Each wheel of an underwater pool robot turns on a fixed axle that stands out from a moulded plastic hull. Heights count outward from the socket's mouth, in mm.

- The socket is blind, 12.0 bore and 15.6 deep, with a small countersink. Nothing may pass through the hull.
- The wheel brings two plastic bushes of 12 bore. Their outer faces lie at 3 and 41.5, and their flanges are 20 across.
- The wheel slides on from outside, must come off for repair, and needs about 0.4 of end float.
- Magnets pull the two driven wheels inward with 170 N while they turn at 25 rpm.
- In a knock the robot's full 260 N may act at 56.5.
- Whatever keeps the wheel on must end below 50 and stay within 17 across.
- Water with 4 ppm chlorine and 5,000 ppm salt.
- 6,000 a year.

A steady inward pull, a rare hard knock and salt water call for a solid stainless pin. I turn it from 316 bar.

The journal is 11.94 across, which leaves 0.06 of play in the bushes. In a knock the bending at the socket's mouth is 260 x 56.5 = 14,700 N mm, or 85 MPa, well below the yield of 316. The plastic socket is the weaker partner, so the shank uses nearly all its depth: 15 long, 12.06 across and knurled to hold in the plastic.

A collar 19.5 across and 3 thick stops the shank at the right depth and is the thrust face for the inner bush. It carries the 170 N at about 0.9 MPa.

The journal ends at 41.9, so a washer on its end leaves 0.4 of float. An M5 thread 12 deep takes the screw. Journal, collar and thread are cut in one chucking.

The model, in CadQuery:

```python
"""Stub axle. A knurled shank below z = 0, a thrust collar, and the journal."""

import cadquery as cq

WHEEL_Y = 115.5
HUB_TO = 55
AXLE_D, AXLE_PLAY, AXLE_SHANK, AXLE_COLLAR, COLLAR_D, AXLE_THREAD, SOCKET_Y = 12, 0.06, 15, 3, 19.5, 12, 130
PRESS = 0.06  # of the shank in its moulded socket, where the knurl raises 0.3 more
END_FLOAT = 0.4  # of the wheel on its axle
AXLE_END = WHEEL_Y + HUB_TO + 1 + END_FLOAT - SOCKET_Y

r, shank, end = (AXLE_D - AXLE_PLAY) / 2, (AXLE_D + PRESS) / 2, AXLE_END
axle = (
    cq.Workplane("XZ")
    .polyline([
        (0, -AXLE_SHANK),
        (shank - 0.8, -AXLE_SHANK),
        (shank, 0.8 - AXLE_SHANK),
        (shank, 0),
        (COLLAR_D / 2, 0),
        (COLLAR_D / 2, AXLE_COLLAR),
        (r, AXLE_COLLAR),
        (r, end - 0.6),
        (r - 0.6, end),
        (0, end),
    ])
    .close()
    .revolve(360, (0, 0), (0, 1))
    .faces(">Z")
    .workplane(origin=(0, 0, end))
    .cboreHole(2 * 2.1, 2 * 2.5, AXLE_THREAD, depth=AXLE_THREAD + 3)
)

result = axle
```
